Closing the left wing tip of a tailless aircraft, this upright fin gives it directional stability and houses a 2.4 GHz aerial. The datum lies 10 mm outboard of the wing's end face, 1.1 mm above the nose that the section under the 0.75 mm skin would have there. The tip is 208 mm long and 26.5 mm thick, and offers two M4 threads, 42 and 122 mm aft and 3 mm up, reached from outside. The aerial is a flat strip, 12 × 38 × 1 mm, that must stand upright and stay accessible; its cable leaves the tip about 92 mm aft. A loose 2 mm hinge wire ends 5 mm proud of the tip, 144 mm aft and 2 mm up, and must not creep out. At 110 km/h a full sideslip presses with about 10 N. It sees rain and sun, and is the first thing to touch in a bad landing, so the operator replaces it in the field. 150 a year.

The fin must let radio waves through and cost little to replace. Sintered PA12 does both, and also forms the pocket for the aerial. It is painted white.

The fin is 136 mm high and 8 mm thick over most of its height. Its front edge is swept about 49°, while the rear edge is nearly upright. At the foot, a 10 mm long stub with the wing's own section closes the tip. Two countersunk M4 screws enter from outside, so a broken fin comes off without opening the wing.

The aerial lies in a hollow 4.8 mm deep, behind 1.2 mm of outer wall. The inner face has a recess 1 mm deep for a cover, and a 13 mm boss, bored 5 mm for the hot-set M4 insert that takes its single thumb screw. A channel leads the cable up from the tip. A blind pocket behind the hinge wire's end leaves it a little play and keeps it in.

CAD program (CadQuery, mm):

```python
"""Left winglet, in the aircraft's axes: X to the right tip, Y forward, Z up, with the origin on the centreline.

It is built on the right, where the origin of WINGLET is the brief's datum, and then mirrored.
"""

import math
import cadquery as cq

GAP = 0.3  # round the aerial's cover
LEFT = (-1, 0, 0)
AFT = (0, -1, 0)
SPAN = 2800
WINGLET_T = 8
TIP_X = SPAN / 2 - WINGLET_T / 2
ROOT_CHORD, TIP_CHORD = 422, 208
APEX_Y, ROOT_Z = 27, 5
SWEEP, DROOP = 23, 1.9
INCIDENCE, WASHOUT = 2, 3
THICKNESS, CAMBER, REFLEX_AT = 0.12, 0.17, 0.8  # NACA thickness on a reflexed cubic mean line
NACA = (0.2969, -0.126, -0.3516, 0.2843, -0.1036)
SKIN = 0.75
SKIN_END = 1386
SPAR_AT = 0.30
HINGE_AT = 0.70
ELEVON_X = 912
WIRE_FROM = 46
WIRE_L = 457
WINGLET_ROWS = [(-13, 25, 140, 6), (-3, -4, 211, WINGLET_T), (118, 137, 193, WINGLET_T), (123, 146, 186, 4)]  # height, front, rear, thickness
WINGLET_SCREWS = [(42, 3), (122, 3)]
WINGLET_HOLLOW = [(84, -1), (100, -1), (112, 14), (180, 14), (174, 100), (144, 100), (62, 14), (76, 14)]
AERIAL_COVER = [(98, 16), (178, 16), (174, 72), (112, 72)]
AERIAL_KNOB = (155, 59)
AERIAL_FLOOR = 2.8
HEADS = {"ISO10642": {4: (8.96, 2.48)}}

WINGLET = cq.Plane(
    origin=(TIP_X, APEX_Y - TIP_X * math.tan(math.radians(SWEEP)), ROOT_Z - TIP_X * math.tan(math.radians(DROOP))),
    xDir=AFT,
    normal=LEFT,
)


def on_winglet(offset):
    return cq.Workplane(WINGLET).workplane(offset=offset)


def countersink(s, h, d, depth):
    """Room for an ISO 10642 screw whose head's top lies on the winglet's outer face."""
    head, high = HEADS["ISO10642"][d]
    return (
        cq.Workplane("XY", origin=WINGLET.toWorldCoords((s, h, -WINGLET_T / 2)))
        .polyline([(-depth, 0), (-depth, d / 2 + 0.2), (0.2 - high, d / 2 + 0.2), (0, head / 2), (4, head / 2), (4, 0)])
        .close()
        .revolve(360, (0, 0, 0), (1, 0, 0))
    )


def foil_point(tip, share, side, out):
    """A point of the centreline's (tip = 0) or the tip's section, standing out from the skin's inner face."""
    chord = TIP_CHORD if tip else ROOT_CHORD

    def outline(u):
        f = u * u
        half = NACA[0] * u + math.copysign(1, u) * sum(k * f ** n for n, k in enumerate(NACA[1:], 1))
        return chord * complex(f - SPAR_AT, CAMBER * f * (1 - f) * (REFLEX_AT - f) + 5 * THICKNESS * half)

    u, x = side * math.sqrt(share), tip * TIP_X
    along = outline(u + 1e-5) - outline(u - 1e-5)
    twist = math.radians(tip * WASHOUT - INCIDENCE)
    p = (outline(u) + out * 1j * along / abs(along)) * complex(math.cos(twist), math.sin(twist))
    return cq.Vector(
        x,
        APEX_Y - x * math.tan(math.radians(SWEEP)) - SPAR_AT * chord - p.real,
        ROOT_Z - x * math.tan(math.radians(DROOP)) + p.imag,
    )


def wing_point(x, share, side=1, out=0.0):
    """Where the straight line from root to tip at that share of the chord meets a station."""
    a, b = foil_point(0, share, side, out), foil_point(1, share, side, out)
    return a + (b - a) * (x / TIP_X)


def mean_point(x, share):
    return (wing_point(x, share, 1) + wing_point(x, share, -1)) * 0.5


def foil_curve(x, side, out, steps=14):
    points = [wing_point(x, (k / steps) ** 2, side, out) for k in range(steps + 1)]
    return cq.Edge.makeSpline(points, parameters=[float(k) for k in range(steps + 1)])


def wing_body(out, *stations):
    sections = []
    for x in stations:
        top, bottom = foil_curve(x, 1, out), foil_curve(x, -1, out)
        rear = cq.Edge.makeLine(top.endPoint(), bottom.endPoint())
        sections.append(cq.Wire.assembleEdges([top, bottom, rear]))
    return cq.Workplane(obj=cq.Solid.makeLoft(sections, True))


def winglet_body():
    sections = []
    for height, front, rear, thick in WINGLET_ROWS:
        nose, wedge, half = 0.22 * (rear - front), 18, thick / 2
        point = lambda s, t: WINGLET.toWorldCoords((s, height, t))
        flanks = [point(*p) for p in ((front + nose, half), (rear - wedge, half), (rear, 0.5), (rear, -0.5), (rear - wedge, -half), (front + nose, -half))]
        edges = [
            cq.Edge.makeBezier([point(front, 0), point(front, half), flanks[0]]),
            *(cq.Edge.makeLine(a, b) for a, b in zip(flanks, flanks[1:])),
            cq.Edge.makeBezier([flanks[-1], point(front, -half), point(front, 0)]),
        ]
        sections.append(cq.Wire.assembleEdges(edges))
    return cq.Workplane(obj=cq.Solid.makeLoft(sections, True))


def aerial_recess(offset, grow, depth):
    """The cover's outline, with its corners rounded to 8, grown and extruded."""
    return on_winglet(offset).polyline(AERIAL_COVER).close().offset2D(-8).offset2D(8 + grow).extrude(depth)


def make_right_winglet():
    hinge_start, hinge_end = mean_point(ELEVON_X, HINGE_AT), mean_point(TIP_X, HINGE_AT)
    wire_end = hinge_start + (hinge_end - hinge_start).normalized() * (WIRE_FROM + WIRE_L + 0.6)

    winglet = (
        winglet_body()
        .union(wing_body(SKIN, SKIN_END, TIP_X))
        .cut(on_winglet(-AERIAL_FLOOR).polyline(WINGLET_HOLLOW).close().extrude(AERIAL_FLOOR + 2))
        .cut(aerial_recess(WINGLET_T / 2 - 1, GAP, 1.5))
        .cut(aerial_recess(0, -4, 4))
        .union(on_winglet(-3).center(*AERIAL_KNOB).circle(13 / 2).extrude(6))
        .cut(on_winglet(-5).center(*AERIAL_KNOB).circle(5 / 2).extrude(10))
        .cut(cq.Workplane("YZ", origin=wire_end).circle(7 / 2).extrude(-10))  # shuts in the end of the hinge wire
        .cut(on_winglet(0).center(85, 0).rect(14, 11, centered=False).extrude(11))  # way for the aerial's cable
    )
    for s, h in WINGLET_SCREWS:
        winglet = winglet.cut(countersink(s, h, 4, 20))
    return winglet


right = make_right_winglet()

result = right.mirror("YZ")
```
